In a toy's gearbox the drive has to turn from a level motor shaft to upright shafts, and slow down 3 to 1 as it does. This gear does that and passes the drive on. Datum: its own upright axis; z = 0 at the motor shaft's height; mm.

- Motor pinion: 10 teeth, module 0.5, 20°, tip diameter 6.2, lying under the gear from 5.8 to 10.3 off the axis. Its 2 mm shaft runs on to 3.5 off the axis.
- Next gear: 36 teeth, module 0.5, profile shift −0.35, axis 11.5 away, face from z −3.6 to −1.6. This gear has to turn it 3.6 times slower than itself.
- Pin: 2 mm steel, turning with the gear, from z −8.5 to 6.5.
- Housing: a bearing boss above, its face at z 4.7. The pin runs in blind bearings that end at z −8.6 and 6.7.

The motor runs at 11,000 rpm and stalls at 3.6 mN m. 100,000 a year, greased for life.

Thirty crown teeth on the 10-tooth pinion give the 3 to 1, and 36 / 3.6 asks for a 10-tooth pinion on the same axis. I make both in one acetal moulding. All teeth lie in one half of the tool, so they run true to each other, and no joint has to pass the torque between them.

The crown's teeth point down and are 1.3 mm long, between radii 7.4 and 8.7 mm, well within the motor pinion's length. At stall they see 3.6 / 2.5 = 1.4 N. The small pinion sees three times that, 4.3 N, and its teeth run over the full face of the next gear. They have a profile shift of +0.35, which thickens their roots and matches the wheel's −0.35 at standard centres.

The disc's back is at z = 4.45, 0.25 mm under the boss above. The pin meets the end of its upper bearing first, and stops the gear after 6.7 − 6.5 = 0.2 mm of lift. The 1.95 mm bore presses onto the pin.

CAD program (CadQuery, mm):

```python
"""Crown gear."""

from math import acos, cos, pi, radians, sin, tan
import cadquery as cq

PRESS_D = 1.95
MODULE, PRESSURE, SHIFT, BACKLASH = 0.5, radians(20), 0.35, 0.05
PINION = 10
CROWN = 30
PINION_TIP = 3.1
CROWN_TIP, CROWN_ROOT, CROWN_BACK = 2.35, 3.25, 4.45  # from the axis of the pinion that drives it
CROWN_FACE = (7.4, 8.7)
SPUR_Z = (-6.2, -3.8, -1.6)  # faces of the two spur stages, from the motor shaft's height


def involute(angle):
    return tan(angle) - angle


def tooth_half(teeth, shift, r):
    """Half the angle that a tooth spans at radius r."""
    pitch_r = MODULE * teeth / 2
    thick = MODULE * (pi / 2 + 2 * shift * tan(PRESSURE)) - BACKLASH
    return thick / (2 * pitch_r) + involute(PRESSURE) - involute(acos(min(pitch_r * cos(PRESSURE) / r, 1)))


def polar(r, a):
    return r * cos(a), r * sin(a)


def toothed(teeth, z0, z1):
    """Involute spur teeth of a pinion, with a tooth on +x."""
    pitch_r = MODULE * teeth / 2
    root, base = pitch_r + MODULE * (SHIFT - 1.25), pitch_r * cos(PRESSURE)
    radii = (base, base + 0.4 * (PINION_TIP - base), PINION_TIP)
    step = 2 * pi / teeth
    foot = tooth_half(teeth, SHIFT, base)
    plan = cq.Workplane("XY", origin=(0, 0, z0)).moveTo(*polar(base, -foot))
    for k in range(teeth):
        middle = k * step
        up, down = ([polar(r, middle + side * tooth_half(teeth, SHIFT, r)) for r in radii] for side in (-1, 1))
        plan = (
            plan.threePointArc(up[1], up[2])
            .lineTo(*down[2])
            .threePointArc(down[1], down[0])
            .lineTo(*polar(root, middle + foot))
            .lineTo(*polar(root, middle + step - foot))
        )
        if k < teeth - 1:
            plan = plan.lineTo(*polar(base, middle + step - foot))
    return plan.close().extrude(z1 - z0)


def crown_section(teeth, r):
    """Section of a face gear's tooth at radius r: its flanks open with the radius."""
    rolling = r * PINION / teeth
    flank = acos(MODULE * PINION / 2 * cos(PRESSURE) / rolling)
    half = pi * r / teeth - rolling * tooth_half(PINION, SHIFT, rolling) - BACKLASH
    bottom = CROWN_ROOT + 0.05
    tip, root = (min(half + (z - rolling) * tan(flank), 0.44 * 2 * pi * r / teeth) for z in (CROWN_TIP, bottom))
    return [(-tip, CROWN_TIP), (tip, CROWN_TIP), (root, bottom), (-root, bottom)]


def crown_wheel(teeth, radii):
    """A face gear above a pinion whose axis lies in z = 0. A gap lies on +x."""
    inner, outer = radii
    tooth = (
        cq.Workplane("YZ", origin=(inner, 0, 0))
        .polyline(crown_section(teeth, inner))
        .close()
        .workplane(offset=outer - inner)
        .polyline(crown_section(teeth, outer))
        .close()
        .loft(ruled=True)
    )
    wheel = cq.Workplane("XY", origin=(0, 0, CROWN_ROOT)).circle(outer + 0.15).extrude(CROWN_BACK - CROWN_ROOT)
    for k in range(teeth):
        wheel = wheel.union(tooth.rotate((0, 0, 0), (0, 0, 1), (k + 0.5) * 360 / teeth))
    return wheel


def shaft_bore(z0, z1, d=PRESS_D):
    lead = 0.15
    return (
        cq.Workplane("XZ")
        .polyline([(0, z0), (d / 2 + lead, z0), (d / 2, z0 + lead), (d / 2, z1 - lead), (d / 2 + lead, z1), (0, z1)])
        .close()
        .revolve(360, (0, 0), (0, 1))
    )


low = SPUR_Z[1] + 0.05
result = (
    crown_wheel(CROWN, CROWN_FACE)
    .union(toothed(PINION, low, CROWN_ROOT + 0.5))
    .cut(shaft_bore(low, CROWN_BACK))
)
```
